The belt of a delivery robot's sliding door turns back over a free wheel at its upper end. This is that wheel.

- Belt: toothed, HTD 3M (3 mm pitch), 9 mm wide, with its teeth inward, half a turn round the wheel.
- The driving pulley below has 20 teeth, is 18.4 mm across them and has a flange on each side. Both runs of the belt should be nearly parallel.
- It turns on two sealed 695 bearings, 5 × 13 × 4 mm, side by side on a fixed M5 axle. They must not creep in the wheel.
- At this upper end nothing else guides the belt sideways.
- Load: about 100 N from the belt, at up to 110 rpm, a few seconds at a time.
- It must run quietly beside a guest.
- 1,500 a year.

For nearly parallel runs I take the driving pulley's diameter, 18.4 mm, and with it its 20 HTD 3M grooves. On a plain face this small the belt's teeth would drum and wear: one is advised only from about 40 teeth's worth of diameter, and this wheel has 20. Since nothing else guides the belt here, there is a flange of 24 mm diameter and 1 mm thickness on each side. They stand 10 mm apart, which gives the 9 mm belt 1 mm of play.

The bearings press into a 12.99 mm seat, slightly under their 13 mm, so the outer rings cannot creep. The seat is 8 mm deep for the pair and ends at a shoulder with an 11 mm bore, which stops the outer ring and leaves the inner one free. The grooves are 1.3 mm deep and leave 1.4 mm of metal over the seat; under the flange at its mouth 1.2 mm remains. The belt's middle lies over the inner bearing.

I turn it from aluminium bar, on a lathe with a driven hob. Seat, belt face, grooves and the flanges' seats are cut in one chucking before it is parted off, so they run true to each other.

The hob could not pass fixed flanges, so these are separate aluminium rings. Each has a 15.45 mm bore, slides onto a 15.4 mm seat, up against the ends of the grooves, and is bonded there with retaining compound, which cures before the bearings go in. The program draws the finished wheel, rings and all, as one solid. A press fit would squeeze the bearings' seat. Each bond has 48 mm² and holds about 240 N even at 5 N/mm², more than twice the belt's whole load.

CAD program (CadQuery, mm):

```python
"""Idler."""

import cadquery as cq

PULLEY_D = 18.4
IDLER_W, IDLER_FLANGE_D, IDLER_FLANGE_T, IDLER_SEAT, IDLER_BORE = 12, 24, 1, (12.99, 8), 11  # N7 seat for two 695 bearings
PULLEY_TEETH, GROOVE = 20, (1.9, 1.28)  # HTD 3M: width and depth


def turned(profile):
    """Revolves (radius, height) points about the plane's normal."""
    return cq.Workplane("XZ").polyline(profile).close().revolve(360, (0, 0, 0), (0, 1, 0))


def grooves(z, length):
    """Round-bottomed slots, open outward; the hob gives them their exact form."""
    return (
        cq.Workplane("XY", origin=(0, 0, z))
        .polarArray(PULLEY_D / 2 - GROOVE[1] + 3, 0, 360, PULLEY_TEETH)
        .slot2D(6, GROOVE[0])
        .extrude(length)
    )


rim, run, seat, t = IDLER_FLANGE_D / 2, PULLEY_D / 2, IDLER_SEAT[0] / 2, IDLER_FLANGE_T
# the flanges are rings, bonded on after the grooves are cut; they are drawn as one with the wheel
result = turned([
    (seat + 0.3, 0), (rim, 0), (rim, t), (run, t),
    (run, IDLER_W - t), (rim, IDLER_W - t), (rim, IDLER_W), (IDLER_BORE / 2, IDLER_W),
    (IDLER_BORE / 2, IDLER_SEAT[1]), (seat, IDLER_SEAT[1]), (seat, 0.3),
]).cut(grooves(t, IDLER_W - 2 * t))
```
